A flooded ball bearing lets the hose of a pool cleaner turn under a pull of 60 N. Its sixteen 3.5 mm balls need a cage, so that the bearing can be handled as one piece. Two of these rings, face to face, make a cage.

- The races are flat faces 3 mm apart, each with a track 0.25 mm deep. The ball circle is 52.4 mm across.
- A turning neck of 45.4 mm stands inside, and a fixed bore of 58 mm outside.
- The balls carry the pull; the cage only spaces and keeps them.
- The halves join by hand, without tools, and both come from one mould.
- Chlorinated water with fine grit.
- 60,000 rings a year.

Two equal halves save a mould, so the joint has to work when one ring is flipped onto the other. Each ring has two hooks and two ledges, set at 45° to either side of the flipping axis. Turned over, hooks meet ledges.

A ring is 1.2 mm thick. The pair is 2.4 mm between races 3 mm apart, so it floats with 0.3 mm on each side and carries none of the 60 N. It runs from 46 to 57.2 mm in diameter, clear of neck and bore.

The sixteen pockets are cones, 4 mm wide at the joint face and 3.1 mm at the outer face. The ball turns freely but can't drop through, and the cones draw off their pins. About 6 mm of web stays between pockets.

The hooks are 0.9 mm thick and only 1.2 mm tall, too stubby to bend by the 0.4 mm that they overlap the ledges. The rings give instead: each goes slightly oval, about 0.2 mm inward at its hooks and 0.2 mm outward at its ledges, at under 1% strain. PP suits rings that flex once and then sit in chlorinated water. It is injection moulded with a straight pull, and blades through the ring shape the hooks' undersides.

The model, in CadQuery:

```python
"""Cage ring. Half of the ball cage. Two clip together face to face: the hooks of each catch on the ledges of the other."""

import cadquery as cq

BALL_D = 3.5
BALLS = 16
RACE_R = 26.2
CAGE_IN, CAGE_OUT, CAGE_T = 23, 28.6, 1.2
HOOK_AT, HOOK_TURN, HOOK_T, HOOK_BARB, HOOK_Z = 45, 6, 0.9, 0.5, 0.65  # the cage's clips, by angle and size


def profile(*points):
    """A closed outline of straight lines; as (radius, z) it is a section to revolve."""
    return cq.Workplane("XZ").polyline(points).close()


def round_cage(turn, width, *points):
    """A piece of a ring from its (radius, z) outline, width degrees wide, at a turn and opposite it."""
    piece = profile(*points).revolve(width, (0, 0, 0), (0, 1, 0)).rotate((0, 0, 0), (0, 0, 1), turn - width / 2)
    return piece.union(piece.rotate((0, 0, 0), (0, 0, 1), 180))


stem, ledge = CAGE_IN + HOOK_T, 0.15 - HOOK_Z
part = profile(
    (CAGE_IN, 0), (CAGE_OUT, 0), (CAGE_OUT - 0.1, -CAGE_T), (CAGE_IN + 0.1, -CAGE_T)
).revolve(360, (0, 0, 0), (0, 1, 0))

pocket = cq.Solid.makeCone(BALL_D / 2 - 0.2, BALL_D / 2 + 0.25, CAGE_T, cq.Vector(0, 0, -CAGE_T))
part = part.cut(
    cq.Workplane("XY").polarArray(RACE_R, 180 / BALLS, 360, BALLS).eachpoint(lambda loc: pocket.moved(loc))
)

part = part.cut(round_cage(HOOK_AT, HOOK_TURN, (stem, 0), (stem + 1, 0), (stem + 1, -CAGE_T), (stem, -CAGE_T)))
part = part.union(round_cage(HOOK_AT, HOOK_TURN, (CAGE_IN, 0), (stem, 0), (stem, HOOK_Z), (stem + HOOK_BARB, HOOK_Z),
                             (stem + HOOK_BARB, HOOK_Z + 0.2), (stem + 0.1, CAGE_T), (CAGE_IN, CAGE_T)))
part = part.cut(round_cage(-HOOK_AT, HOOK_TURN + 1.5, (CAGE_IN - 1, 0), (stem + 0.1, 0), (stem + 0.1, ledge),
                           (stem + HOOK_BARB + 0.3, ledge), (stem + HOOK_BARB + 0.3, -CAGE_T), (CAGE_IN - 1, -CAGE_T)))

result = part
```
